- Lower half of a gripper's sliding rod; it works two levers. Distances are downward from the underside of a collar clamped on its upper end.
- Collar: 4.5 mm thick, 7 mm bore. Above it the upper rod has a 7 mm bore 2.5 deep, then an M6 thread to 12.5 deep. The joint is tightened to 2 N m.
- Guide: a 10 mm plain bush from 27 to 33. Stroke 3.3 mm down.
- A 3 mm cross pin at 41.85 drives both levers. Their arms lie side by side, 3.9 mm over both, and rise up to 4.3 mm above the pin.
- Lever hubs, 7 mm across, turn 7.8 mm each side of the axis. A square shoulder beside each hub swings to 3.65 mm from the axis when the rod is down.
- A keyway 8.6 mm wide, from 39 to 47, must keep the rod from turning.
- Pull at the pin: up to 130 N. 1,000 a year.

I turn it from stainless 303, which needs no coating on a running surface, and grind the shank to 9.96 mm for the bush. Pilot and shank are ground in one holding, so the upper rod lines up with this one.

The fork's gap is 4.4 mm for 3.9 mm of lever arms, and its floor lies 6.3 mm above the pin, about 2 mm clear of them. Two flats 8.4 mm across run in the keyway and limit the turn to about 2° each way. Two more, 6 mm across, keep the fork 1.3 mm from the lever hubs and, with the rod down, 0.65 mm from their shoulders. That leaves two prongs of 2 x 6 mm; beside the pin hole they carry 130 N at about 11 MPa.

At the top a 6.97 mm pilot passes through the collar and 2 mm into the upper rod, followed by an M6 stud. Tightening pulls about 1.7 kN, or 100 MPa in the stud's 4.6 mm neck, the most stressed section.

The part in CadQuery (millimetres):

```python
"""Fork rod. Z runs up from the fork's lower end; the collar's underside is at FORK_ROD_L, 45.05."""

import cadquery as cq

PRESS = 0.02  # a pressed pin's hole is reamed so much under size
LEAD_IN = 0.3
RAIL_Z = 19.5
RAIL_H = 13
BODY_H = 60
BORE_DEPTH = 33
KEYWAY_W = 8.6
PIVOT_X = 7.8
PIVOT_H = 10.5
SPIGOT_H = 1.5
BUSH_BORE = 10
ROD_D = BUSH_BORE - 0.04
ROD_THREAD = 6
ROD_STUD_L = 9
ROD_STUD_NECK = 4.6
RELIEF_W = 2
PILOT_BORE = 7
PILOT_PLAY = 0.03
PILOT_ENTRY = 2
FORK_AF, FORK_GAP, FORK_L, FORK_NOSE = 6, 4.4, 9.5, 3.2  # open, its floor is 2 clear of the levers
KEY_AF, KEY_L, KEY_LEAD_IN = KEYWAY_W - 0.2, 11.5, 1
PIN_D = 3
SPRING_FITTED = 26
SLEEVE_FLANGE = 1
JAW_STROKE = 5.5
LEVER_ARM = 13  # pivot to the line of the jaw pins
BODY_Z = RAIL_Z + RAIL_H
COVER_Z = BODY_Z + BODY_H
FLOOR_Z = COVER_Z - BORE_DEPTH
PIVOT_Z = BODY_Z + PIVOT_H
ROD_STROKE = JAW_STROKE * PIVOT_X / LEVER_ARM
DRIVE_PIN_Z = PIVOT_Z + ROD_STROKE / 2
FORK_Z = DRIVE_PIN_Z - FORK_NOSE
SPRING_Z = FLOOR_Z + SLEEVE_FLANGE
COLLAR_Z = SPRING_Z + SPRING_FITTED
PUSH_ROD_Z = COVER_Z - SPIGOT_H
COLLAR_H = PUSH_ROD_Z - COLLAR_Z
FORK_ROD_L = COLLAR_Z - FORK_Z
PILOT_L = COLLAR_H + PILOT_ENTRY


def turned(*points):
    """A solid of revolution about Z, from the corners (diameter, z) of its half section."""
    return (
        cq.Workplane("XZ")
        .polyline([(d / 2, z) for d, z in points])
        .close()
        .revolve(360, (0, 0, 0), (0, 1, 0))
    )


def stud(thread, neck, foot, length):
    """The half section of a threaded stud on a shoulder: relief, thread and chamfered tip."""
    tip, edge = foot + length, (thread - neck) / 2
    return [(neck, foot), (neck, foot + RELIEF_W), (thread, foot + RELIEF_W), (thread, tip - edge), (neck, tip), (0, tip)]


c, pilot, pilot_top = LEAD_IN, PILOT_BORE - PILOT_PLAY, FORK_ROD_L + PILOT_L
rod = turned((0, 0), (ROD_D - 2 * KEY_LEAD_IN, 0), (ROD_D, KEY_LEAD_IN), (ROD_D, FORK_ROD_L - c), (ROD_D - 2 * c, FORK_ROD_L),
             (pilot, FORK_ROD_L), (pilot, pilot_top - c), (pilot - 2 * c, pilot_top),
             *stud(ROD_THREAD, ROD_STUD_NECK, pilot_top, ROD_STUD_L))
# two flats run in the body's keyway, two clear the levers' hubs
rod = rod.cut(cq.Workplane("XY").circle(ROD_D).rect(FORK_AF, KEY_AF).extrude(KEY_L))
rod = rod.cut(cq.Workplane("XY").box(ROD_D, FORK_GAP, FORK_L, centered=(True, True, False)))
rod = (
    rod.copyWorkplane(cq.Workplane("ZX", origin=(0, KEY_AF / 2, FORK_NOSE)))
    .cskHole(PIN_D - PRESS, PIN_D + 2 * c, 90)
)

result = rod
```
